Two shoulder screws keep the floating top of a small quadcopter from being torn off. Each passes down through a soft damper and needs a thread under the guard's deck, where no spanner reaches.

- Pocket in the guard, open below: hexagon 7.0 mm across flats, 3.0 mm deep. Its roof has a round opening of 6.9 mm, so only the corners have a stop.
- Screw: shoulder 2.5 mm in diameter, which must seat on this part level with the pocket's roof; below it 4 mm of M2 thread.
- Pull: 10 N upward along the screw, half of a 20 N lift.
- It must not turn while the screw is driven, nor drop out when the screw is removed.
- The screw is undone for repairs, so the thread must last.
- 20,000 a year.

A thread that is used again and again should be metal, so I put a bought brass M2 insert, 3 mm in diameter and length, into a moulded PA6 body. The screw's shoulder then seats on brass.

The body is a hexagon, which can't turn in its pocket. At 7.08 mm across flats it is 0.08 mm larger than the pocket and stays in by its press fit. The top edge has a 0.3 mm chamfer to start it. An upward pull drives the corners against the pocket's roof.

The height of 3.6 mm gives the insert its 3 mm seat and leaves a 0.6 mm floor with a 2.2 mm hole, through which the screw's tip can pass. The pull acts to draw the insert out of its seat: 10 N over π x 3 x 3 = 28 mm² is about 0.4 MPa, little for a knurled insert that is melted into its seat. In a seat 3.0 mm wide, the same as the insert, the knurls would have nothing to bite into and the pull could draw the insert out. So the seat is 0.3 mm narrower than the insert, 2.7 mm.

The part in build123d (millimetres):

```python
"""Latch buckle."""

from build123d import *

M2_CLEAR = 2.2
INSERT_D, INSERT_L = 3.0, 3.0               # knurled brass heat-set insert
INSERT_BITE = 0.3                           # the seat is narrower than the insert, so that the knurls melt into it
BUCKLE_AF = 7.0
BUCKLE_H = 3.6
BUCKLE_PRESS = 0.08


def hexagon(across):
    """With a flat toward each side."""
    with BuildSketch() as sketch:
        RegularPolygon(across / 2, 6, major_radius=False, rotation=30)
    return sketch.sketch.face()


with BuildPart() as buckle:
    extrude(hexagon(BUCKLE_AF + BUCKLE_PRESS), -BUCKLE_H)
    chamfer(buckle.edges().group_by(Axis.Z)[-1], 0.3)
    CounterBoreHole(M2_CLEAR / 2, (INSERT_D - INSERT_BITE) / 2, INSERT_L)

result = buckle.part
```
